- A bridge over a robot joint's circuit board. It steadies the end of a rotating cable tube and holds the wires that come out of it.
- Datum: the shoulders of three standoffs, 120° apart on an 84 mm circle; plus is away from the board.
- Each standoff has a 4.97 mm spigot, 2.7 mm long, with an M3 screw through it. The screw's flanged head is 6.9 mm across.
- Ball bearing, 32 mm outside and 4 mm wide, from −4.3 to −0.3 mm, on the joint's axis. It is glued in, and also sets an encoder's gap.
- Rubber grommet on the axis for a 14 mm hole in 1.5 mm sheet; its rim is 17 mm across and 1.5 mm thick.
- Wires are tied down 30 mm from the axis.
- Plugs on the board need access from above.
- 18,000 a year

Access to the plugs rules out a full disc, so this is a hub with three arms, 8.5 mm wide and 3 mm thick. With the arms, slots and hub in one shape and 18,000 a year, it is die cast in A380 with 3° of draft.

The hub is 38 mm across at the top and 7.3 mm tall. It reaches below the arms and encloses the bearing, which stops on a 0.8 mm shoulder. Above that, 1.5 mm of metal is left round a 14 mm hole for the grommet, with room under it for the rim.

A casting isn't true enough for an encoder, so the arms' undersides are milled flat where they stand on the standoffs, the bearing's seat is bored to 32.02 mm and the three spigot holes are reamed to 5 mm, all in one setting from below. Each arm has a pair of slots, 2.9 × 3.9 mm at the underside and 2.6 × 3.6 mm at the top, centred 2.5 mm to either side of the 30 mm radius, for a cable tie.

The part in build123d (millimetres):

```python
"""Large wire guide. A three-armed bridge over the board, with the cable tube's rear bearing below its grommet.
z = 0 is 1.5 above the standoffs' shoulders; +z is away from the board."""

import math
from types import SimpleNamespace
from build123d import *

B6705 = (25, 32, 4)
B6805 = (25, 37, 7)
B6806 = (30, 42, 7)
LARGE = SimpleNamespace(
    name="Large", r=58, wall=4, end=-63, port=68.5, port_floor=-25, rim=46, slope=14,
    cap_top=70, cap_r=57.5, cap_edge=8, cap_wall=2.2, bead_r=60.8,
    cap_circle=51.5, cap_post=57, cap_seat=64, cap_posts={45: 12, 135: 25, 225: 25, 315: 12}, cap_ribs={},
    # size 25 strain wave gear
    gear_r=55, gear_circle=51, gear_screws=12, screw=4, hat=3, gear_face=-46, flex_r=31.5,
    spline_r=42.5, spline_face=-56, output_circle=37, output_seat=-62.5, seal=(90, 112, 7), inner_seal=(35, 42, 4),
    # motor and shafts
    stator_r=38, stator_bore=27.5, stack=(-16.5, 3.5), winding=4.5, rotor_bore=20, motor_top=10, deck=14,
    front=B6805, rear=B6806, tail=B6705, shaft_bore=10.75, tube_r=10, tube_bore=8, tube_seat=12, tube_press=0.025, tube_boss=14, nose=-74,
    # brake, encoders and board
    shim=(25, 35), wave=0.45, preload=(31, 36.6, 0.3), lock_grip=4, star_arm=(7, 2.5), star_blend=5,
    pin_at=30, pin_head=10, bush=(5, 8, 8), spring_d=9.2, spring_wire=0.4, code_ring=(28.5, 44.5),
    post_circle=42, dowel_circle=33, board_r=46.5, board_notch=(37, 20), grommet=(14, 10), tie=30,
)
POST_ANGLES = (30, 150, 270)
PLATE_DRAFT = 3
STANDOFF = 12
GUIDE_STANDOFF = 13.5
LOCATOR = 5
COOLING_PLATE, BOARD_GAP, BOARD = 2, 3, 1.6
PLATE_TOP = STANDOFF + COOLING_PLATE
BOARD_AT = PLATE_TOP + BOARD_GAP
GUIDE, GUIDE_ARM, GUIDE_WIDTH = 1.5, 3, 8.5  # the wire guide's thickness at the grommet, and its arms' thickness and width
GUIDE_AT = BOARD_AT + BOARD + GUIDE_STANDOFF + GUIDE_ARM - GUIDE
READ_HEIGHT = 1.3
HUB_AT, HUB_HEIGHT = BOARD_AT + BOARD + READ_HEIGHT, 7.9
TAIL_AT = HUB_AT + HUB_HEIGHT
DOWEL_SLIP = 0.01


def polar(r, angle, z=0):
    return Vector(r * math.cos(math.radians(angle)), r * math.sin(math.radians(angle)), z)


def half_section(corners, plane=Plane.XZ):
    """The sketch of a turned piece, from its corners (radius, place along the axis)."""
    with BuildSketch(plane) as sketch:
        with BuildLine():
            Polyline([c[:2] for c in corners], close=True)
        make_face()
        for r, z, finish, size in (c for c in corners if len(c) > 2):
            finish(sketch.vertices().sort_by_distance((r, z, 0))[0], size)
    return sketch.sketch


def posts(m, z=0):
    return [Pos(polar(m.post_circle, a, z)) for a in POST_ANGLES]


def guide_body(m, stock=0):
    """The wire guide's arms and hub as cast, with slots for the cable ties."""
    hub, back = m.tail[1] / 2 + 2.5, Plane.XY.offset(GUIDE)
    with BuildPart() as body:
        with BuildSketch(back) as outline:
            Circle(hub + 0.5)
            with PolarLocations(m.post_circle / 2, len(POST_ANGLES), POST_ANGLES[0]):
                SlotCenterToCenter(m.post_circle, GUIDE_WIDTH)
            fillet([v for v in outline.vertices() if abs(math.hypot(v.X, v.Y) - hub - 0.5) < 0.01 and abs(v.Y) > 1], 2)
        extrude(amount=GUIDE_ARM + stock, dir=(0, 0, -1), taper=PLATE_DRAFT)
        with BuildSketch(back):
            Circle(hub)
        extrude(amount=GUIDE_AT + GUIDE - TAIL_AT, dir=(0, 0, -1), taper=PLATE_DRAFT)
        with BuildSketch(back.offset(-GUIDE_ARM - 1)):
            with PolarLocations(m.tie, len(POST_ANGLES), POST_ANGLES[0]), GridLocations(5, 1, 2, 1):
                RectangleRounded(3, 4, 1)
        extrude(amount=GUIDE_ARM + 1, taper=PLATE_DRAFT, mode=Mode.SUBTRACT)
    return body.part


def guide_bore(m):
    """The bearing's seat with its shoulder, and the room for the grommet's rim."""
    seat, bottom = m.tail[1] / 2 + DOWEL_SLIP, TAIL_AT - GUIDE_AT
    return [(seat + 0.3, bottom), (seat, bottom + 0.3), (seat, bottom + m.tail[2]), (seat - 0.8, bottom + m.tail[2]), (seat - 0.8, 0)]


m = LARGE

with BuildPart() as guide:
    add(guide_body(m))
    revolve(half_section([(0, TAIL_AT - GUIDE_AT), *guide_bore(m), (0, 0)]), Axis.Z, mode=Mode.SUBTRACT)
    Hole(m.grommet[0] / 2)
    with Locations(posts(m)):
        Hole(LOCATOR / 2)

result = guide.part
```
